This is the wall of the vacuum vessel round our liquid nitrogen trap. Gas from the chamber enters through the lid, passes a cold pot and leaves sideways to the turbo pump.

Datum: the lid's underside and the pot's axis.
- The lid closes the top. Its inlet, a Ø70 tube, ends flush with the underside, 49.7 mm off the axis.
- The pot is Ø120 and hangs between 32.8 and 84.8 mm below the datum. It must not touch the wall.
- The outlet is a Ø70 tube welded in radially, its axis 46.8 mm below the datum and 150° round from the inlet.
- A 5 mm floor plate closes the bottom. The cabinet's floor is 122.8 mm below the datum.

Lid and floor are 304 plate, cut to your diameter. Outside is 1 bar at room temperature, inside high vacuum. The turbo pump and its valve load the outlet with 5 N m. Every weld is helium tested. Plan for 40 a year.

A round shell takes outside pressure without stiffeners, so the body is a length of 304 tube, sawn off, with the outlet's Ø70 hole cut in one side. It has no lengthwise weld of ours to test.

The inlet decides the diameter. Its tube reaches 49.7 + 35 = 84.7 mm from the axis, and a 180 mm tube with a 2 mm wall has an inner radius of 88 mm. In a 170 mm tube the wall would cut across the inlet. The pot then stands 28 mm from the wall all round: π/4 · (176² − 120²) = 130 cm², against 34 cm² in a 66 mm port.

The length is 112 mm. With the floor plate it ends 5.8 mm above the cabinet's floor and leaves 27 mm under the pot.

The air loads the wall with 0.1 · 90/2 = 4.5 MPa. The pump's 5 N m adds 5000/(π/4 · 70² · 2) = 0.6 MPa along the outlet's weld. Both are far below what 304 bears.

The model, in OpenSCAD:

```openscad
// Trap body. A gate valve ahead of the inlet shuts off the chamber, so the trap stays cold and under vacuum while the chamber is open.
// z = 0 is the body's lower end; the lid's underside, the brief's datum, is at z = 112. The outlet points to +x.

$fn = 256;

FOOT_H = 30;
CABINET_H = 383;
WALL = 2;
DECK = FOOT_H + CABINET_H;
WEB = 3.9;
FLANGE_T = 12;
ISO_RECESS = 4.5;
SPOOL_L = 72;
SPOOL_NECK_L = 50;
SPOOL_TOP = DECK - WEB;
SPOOL_LOW = SPOOL_TOP - FLANGE_T - SPOOL_L;
GATE_TOP = SPOOL_LOW - SPOOL_NECK_L - WEB;
GATE_L = 70;
TRAP_D = 180;
TRAP_L = 112;
TRAP_NECK_D = 70;
TRAP_NECK_L = 38;
TRAP_FACE = GATE_TOP - GATE_L - WEB;
TRAP_ROOF = TRAP_FACE - ISO_RECESS - TRAP_NECK_L;
TRAP_LOW = TRAP_ROOF - TRAP_L;
TURBO_Z = 108;
eps = 0.01;

module body() {
    difference() {
        cylinder(d = TRAP_D, h = TRAP_L);
        translate([0, 0, -eps])
            cylinder(d = TRAP_D - 2 * WALL, h = TRAP_L + 2 * eps);
        translate([0, 0, TURBO_Z - TRAP_LOW])
            rotate([0, 90, 0])
                cylinder(d = TRAP_NECK_D, h = TRAP_D);
    }
}

body();
```
